This is the plate on which our transport robot carries a loaded rack. Four lifting rods push it up.

Take the middle of its underside as datum. Each rod ends in a flat 54 mm flange at (±150, ±210), with M5 threads on a 26 × 36 mm pattern (36 lengthwise). At each flange's centre an M8 screw with a 14 mm wide, 4.4 mm high head stands up and must be reachable from above. So must four M4 screws 9 mm below the plate, at (±187, 0) and (0, ±285).

The rack and its load weigh 3.14 kN, with the centre up to 100 mm off the middle. They rest mainly through three stiff 30 mm bars that run lengthwise at x = 0 and ±188, and one across the middle. A 1 mm rubber sheet is bonded on top, so nothing may stand proud. The sheet is open over every screw. It also has eight 3 mm holes, 106 and 137 mm from the middle on both middle lines, and the plate needs the same eight.

The outline stays inside the rim below: 434 × 700 mm, 78 mm corners, sides bowed 3 mm and ends 7 mm. Indoor use, 400 a year.

A flat plate does this job, so I laser cut it from 5 mm aluminium 6061-T6, countersink it and powder coat it.

The outer bars lie over the edges of the flanges, so their load goes almost straight into the rods. The middle bar is the one that bends the plate. If it took a third of the load, 1.05 kN over a 300 mm span gives 79 Nm. Spread over the 691 mm length, less the 48 mm that the holes under this bar take, that is about 29 MPa. The sag is 1.2 mm.

Five millimetres also hide the screws. The M8 heads, 4.4 mm high, sit in 15 mm holes, and the M5 screws are countersunk. Holes of 18 mm let a key through to the four M4 screws below. Eight 3 mm holes lie on the middle lines.

The outline follows the rim 4.5 mm further in, which gives 425 × 691 mm.

The part in OpenSCAD (millimetres):

```openscad
/* Deck. */

$fn = 96;

CLEAR = 5.5;
SUNK = 11.2;
RIM_PLAN = [217, 350, 78, 3, 7];
POST_X = 150;
POST_Y = 210;
DECK_T = 5;
DECK_INSET = 4.5;
DECK_HOLE = 18;
DECK_HOLE_X = 187;
DECK_HOLE_Y = 285;
DECK_SCREW = [13, 18];
DECK_EYE = 15;
PINHOLE_D = 3;
PINHOLE_AT = [106, 137];
eps = 0.01;

function grid(x, y, at = [0, 0]) =
    [for (j = [-1, 1], i = [1, -1]) at + [i * x, j * y]];

function diagonal(x, y, at = [0, 0]) =
    [for (i = [1, -1]) at + [i * x, i * y]];

// Points from one angle up to, but without, the other.
function arc(centre, r, from, to, steps = 48) =
    [for (i = [0 : steps - 1])
        let (t = from + (to - from) * i / steps)
        centre + r * [cos(t), sin(t)]];

POSTS = grid(POST_X, POST_Y);
DECK_SCREWS = [for (c = POSTS, p = grid(DECK_SCREW[0], DECK_SCREW[1], c)) p];
HANGERS = [[DECK_HOLE_X, 0], [-DECK_HOLE_X, 0], [0, DECK_HOLE_Y], [0, -DECK_HOLE_Y]];
PINHOLES = [for (r = PINHOLE_AT, p = concat(diagonal(r, 0), diagonal(0, r))) p];

// A plan with bowed sides and ends and round corners.
module outline(plan, inset = 0) {
    corner = plan[2];
    side_bow = plan[3];
    end_bow = plan[4];
    cx = plan[0] - corner - side_bow;
    cy = plan[1] - corner - end_bow;
    r = corner - inset;
    a = 2 * atan(side_bow / cy);
    b = 2 * atan(end_bow / cx);
    half = concat(
        arc([cx - cy / tan(a), 0], r + cy / sin(a), -a, a),
        arc([cx, cy], r, a, 90 - b),
        arc([0, cy - cx / tan(b)], r + cx / sin(b), 90 - b, 90 + b),
        arc([-cx, cy], r, 90 + b, 180 - a)
    );
    polygon(concat(half, [for (p = half) -p]));
}

// Screw holes down from z = 0, sunk at the top.
module countersink(places, depth) {
    lead_in = (SUNK - CLEAR) / 2;
    for (p = places)
        translate(p) {
            translate([0, 0, -depth - eps])
                cylinder(d = CLEAR, h = depth + 2 * eps);
            translate([0, 0, -lead_in])
                cylinder(r1 = CLEAR / 2, r2 = SUNK / 2 + eps, h = lead_in + eps);
        }
}

module circles(points, d) {
    for (p = points)
        translate(p)
            circle(d = d);
}

difference() {
    linear_extrude(DECK_T)
        difference() {
            outline(RIM_PLAN, DECK_INSET);
            circles(HANGERS, DECK_HOLE);
            circles(POSTS, DECK_EYE);
            circles(PINHOLES, PINHOLE_D);
        }
    translate([0, 0, DECK_T])
        countersink(DECK_SCREWS, DECK_T);
}
```
